A satellite antenna must stand beside a rugged tablet on a field robot, where the tablet doesn't hide the sky.

- Datum: a point on the back of the tablet's mounting plate, 6 mm behind its surface. The plate is 3 mm steel and ends 50 mm outward of the datum.
- The antenna's adapter has an M12 thread, 24 mm deep, that opens downward. Its lower face is 173 mm outward of the datum and 54 mm above it.
- The tablet reaches 94 mm outward of the datum; the antenna's ground plate is 104 mm across.
- Antenna, adapter and ground plate weigh about 0.5 kg. A vine shoot may pull with 100 N at the antenna, 142 mm above the datum.
- Rain, sun and steady shaking.
- One per robot, 40 a year.

A 12 mm rod of S355 suits both ends: it takes the M12 thread directly and can be welded along the back of the steel plate. The first 50 mm lie against the plate, which gives two long welds.

The shoot's 100 N acts 123 mm beyond the plate's edge and 142 mm above the rod. That bends the rod with 12.3 N m, or 72 MPa, and twists it with 14.2 N m, or 42 MPa. In the thread's 9.9 mm core, 92 mm below the pull, the stress is about 98 MPa. All are far below the yield point.

One bend of 24 mm radius turns the rod from level to upright. The upright leg ends 72 mm above the datum, so 18 mm of it enter the adapter. The thread is 22 mm long, so it never runs out inside. At 173 mm outward, the ground plate's edge stays 27 mm clear of the tablet.

The part in OpenSCAD (millimetres):

```openscad
// Antenna stalk.

$fn = 96;

TABLET_POST_X = 214;
TABLET_Z = 1100;
TABLET_LEAN = 20;
ANTENNA_X = 412;
ANTENNA_Z = 1256;
ADAPTER_LONG = 64;
STALK_D = 12;
STALK_BEND = 24;

// The stalk's root, behind the leaning plate of the dock
STALK_ROOT_X = TABLET_POST_X + 25;
STALK_ROOT_Z = TABLET_Z + 1.5 + 42 * cos(TABLET_LEAN) - (1.5 + STALK_D / 2) * sin(TABLET_LEAN);

STALK_RUN = ANTENNA_X - STALK_ROOT_X;
STALK_RISE = ANTENNA_Z - ADAPTER_LONG + 18 - STALK_ROOT_Z;

eps = 0.01;

// Round rod that runs along x, then bends up to z.
module bent(run, rise, radius, size) {
    rotate([0, 90, 0])
        cylinder(h = run - radius + eps, d = size);

    translate([run - radius, 0, radius])
        rotate([90, 0, 0])
            rotate([0, 0, -90])
                rotate_extrude(angle = 90)
                    translate([radius, 0])
                        circle(d = size);

    translate([run, 0, radius - eps])
        cylinder(h = rise - radius + eps, d = size);
}

bent(STALK_RUN, STALK_RISE, STALK_BEND, STALK_D);
```
